Design the pivot bolt that hangs a brake cylinder from a lug on a glass lifter's arm.

Positions are from the mid-plane of the joint:
- The cylinder's fork is 42 mm over its outer flats, with a 29.5 mm gap and 16 mm holes.
- The lug in the gap is 28.6 mm wide, with a 16 mm bore. It must stay free to turn on the bolt, through about 4°.
- An M12 lock nut, 14.4 mm high with its collar, sits on a 2.5 mm washer on the arm's side.
- The arm's wall stands 42.6 mm from the mid-plane on that side, and the bolt may not touch it.
- It goes in from the open side and is held there with a spanner.
- Load: 31 kN across the bolt, from lug to fork.
- 150 a year, exposed to rain.

A fully tightened plain bolt would pinch the fork onto the lug, so this is a shoulder bolt. The shank is 15.9 mm and 41.8 mm long, 0.2 mm shorter than the fork is wide: the washer clamps the ears, meets the shoulder and stops.

Shear is mild, 31 kN over two sections of 199 mm², or 78 MPa. Bending decides. Treated as a beam between the ears, the shank sees about 165 N m on 395 mm³, some 420 MPa. S355 would yield, so I turn it from heat-treated 42CrMo4 and zinc it.

Behind the shoulder a 3 mm undercut lets the M12 thread run out. The threaded end is 19 mm long: it stands 1.9 mm out of the nut and stays 2.8 mm clear of the arm. The head is 7 mm high, milled to a 19 mm hexagon.

The part in build123d (millimetres):

```python
"""Top bolt. A shoulder bolt: its plain shank carries the cylinder. The nut clamps the fork's ears until its washer meets the shoulder, so that the bolt turns in the lug.
Z runs from the underside of the bolt's head toward the arm; the joint's mid-plane lies at Z = 21."""

from build123d import *

LEAD_IN, RELIEF = 0.5, 3  # chamfers, and the width of a thread's undercut
HEAD_FLATS = 42
TOP_BOLT_D, TOP_BOLT_HEAD, TOP_BOLT_FLATS, TOP_BOLT_STUD = 16, 7, 19, 19


def outline(points, plane=Plane.XY, radius=0):
    """A closed outline with its corners rounded."""
    with BuildSketch(plane) as sketch:
        Polygon(*points, align=None)
        if radius:
            fillet(sketch.vertices(), radius)
    return sketch.sketch


def half_section(*points):
    """Half of a turned piece's section, as (diameter, z); a third number chamfers that corner."""
    corners = [Vector(p[0] / 2, p[1]) for p in points]
    cut = []
    for k, (point, here) in enumerate(zip(points, corners)):
        near = (corners[k - 1], corners[(k + 1) % len(corners)])
        cut += [here + (other - here).normalized() * point[2] for other in near] if len(point) > 2 else [here]
    return outline([(p.X, p.Y) for p in cut], Plane.XZ)


def hex_section(across, plane=Plane.XY):
    with BuildSketch(plane) as sketch:
        RegularPolygon(across / 2, 6, major_radius=False)
    return sketch.sketch


TOP_BOLT_GRIP = HEAD_FLATS - 0.2
TOP_BOLT_BAR = 22.225


def top_bolt_blank():
    d, end = TOP_BOLT_D - 0.1, TOP_BOLT_GRIP + TOP_BOLT_STUD
    return half_section((0, -TOP_BOLT_HEAD), (TOP_BOLT_BAR, -TOP_BOLT_HEAD, 1.5), (TOP_BOLT_BAR, 0), (d, 0), (d, TOP_BOLT_GRIP, LEAD_IN), (9.5, TOP_BOLT_GRIP),
                        (9.5, TOP_BOLT_GRIP + RELIEF), (12, TOP_BOLT_GRIP + RELIEF), (12, end, 1.2), (0, end))


with BuildPart() as bolt:
    revolve(top_bolt_blank())
    extrude(hex_section(TOP_BOLT_FLATS), amount=2 * TOP_BOLT_GRIP, both=True, mode=Mode.INTERSECT)

result = bolt.part
```
